Please design the closure between the deck of our delivery robot and the plastic body above it. It keeps rain and wheel spray off the electronics. Datum is the centre of the deck's top face.

- The body's floor is 41 mm up, flat over 248 × 372 mm, with a 178 × 346 mm window that must open into your part.
- A bought bulb seal grips an edge 2 to 3 mm thick and needs 8 mm between that edge and the floor.
- Computer, glands and the boards' feet stand on the deck within 176 × 318 mm; one board reaches out to x = 90 mm, 7 mm up.
- Six posts stand at x = ±100 and y = 0, ±150 mm. Their 11 mm spigots pass through your part, and their 16 mm shoulders sit on it.
- A 1 mm foam tape bonds it to the deck.
- An M12 breather goes in the rear wall.

It carries only the seal's pressure. We build 100 robots a year, one in each, and can't afford a hardened mould.

The job is a shallow, watertight wall round the electronics, with a flat land below for the tape and an even rim above for the seal.

I vacuum-form it in ASA, which stands sunlight, over a cheap raised tool. Sheet of 3 mm leaves about 2.5 mm, within the seal's grip. The walls lean out 4° so that the part leaves the tool.

Height follows from the stack: 41 − 8 − 1 = 32 mm. The base is 234 × 360 mm and the rim about 238 × 364 mm, so it surrounds the body's window and stays on the flat of the floor. The bottom edge is rounded by 7 mm.

A routed window of 180 × 322 mm lets everything stand directly on the deck. The land left round it takes the tape and six 12 mm holes, which clear the spigots by 0.5 mm all round. The 12.3 mm breather hole sits 16 mm up the rear wall, above any shallow puddle.

The model, in CadQuery:

```python
"""Belly pan. z = 0 is its underside, 1 mm above the deck's top face; the rear is +y. Levels such as DECK_Z and SHELL_Z count from the ground."""

import math
import cadquery as cq

DECK_Z = 146
DECK_T = 3
DECK_TOP = DECK_Z + DECK_T
PAN_VENT_Z = 166
PAN_VENT_HOLE = 12.3
PAN_X, PAN_Y, PAN_R, PAN_DRAFT, PAN_EDGE, PAN_WINDOW = 117, 180, 36, 4, 7, (90, 161)
TAPE_T = 1
PAN_Z = DECK_TOP + TAPE_T
FORMED_T = 2.5
POST_HOLE = 12
POST_X = 100
POST_Y = 150
SHELL_Z = 190
PAN_GAP = 8
PAN_TOP = SHELL_Z - PAN_GAP


def basin(half_x, half_y, corner, top, bottom, draft, edge):
    """A drafted solid with a rounded bottom edge; the sizes hold at its top."""
    taper = (top - bottom) * math.tan(math.radians(draft))
    low, high = (
        cq.Sketch()
        .rect(2 * (half_x - inset), 2 * (half_y - inset))
        .vertices()
        .fillet(corner - inset)
        .reset()
        .moved(cq.Location(cq.Vector(0, 0, z)))
        for z, inset in ((bottom, taper), (top, 0))
    )
    return cq.Workplane("XY").placeSketch(low, high).loft(ruled=True).faces("<Z").edges().fillet(edge)


POSTS = [(x, y) for y in (0, -POST_Y, POST_Y) for x in (-POST_X, POST_X)]
LEAN = math.radians(PAN_DRAFT)
PAN_VENT = cq.Plane(
    origin=(0, PAN_Y + (PAN_VENT_Z - PAN_Z) * math.sin(LEAN), (PAN_VENT_Z - PAN_Z) * math.cos(LEAN)),
    xDir=(1, 0, 0),
    normal=(0, math.cos(LEAN), -math.sin(LEAN)),
)


def pan_body(wall=0.0, above=0.0):
    grow = (PAN_TOP + above - PAN_Z) * math.tan(math.radians(PAN_DRAFT)) - wall
    return basin(PAN_X + grow, PAN_Y + grow, PAN_R + grow, PAN_TOP - PAN_Z + above, wall, PAN_DRAFT, PAN_EDGE - wall)


pan_window = (
    cq.Workplane("XY")
    .rect(2 * PAN_WINDOW[0], 2 * PAN_WINDOW[1])
    .extrude(2 * FORMED_T)
    .edges("|Z")
    .fillet(14)
)
post_holes = cq.Workplane("XY").pushPoints(POSTS).circle(POST_HOLE / 2).extrude(2 * FORMED_T)
vent_hole = cq.Workplane(PAN_VENT).circle(PAN_VENT_HOLE / 2).extrude(-2 * FORMED_T)

result = (
    pan_body()
    .cut(pan_body(FORMED_T, 1))
    .cut(pan_window)
    .cut(post_holes)
    .cut(vent_hole)
)
```
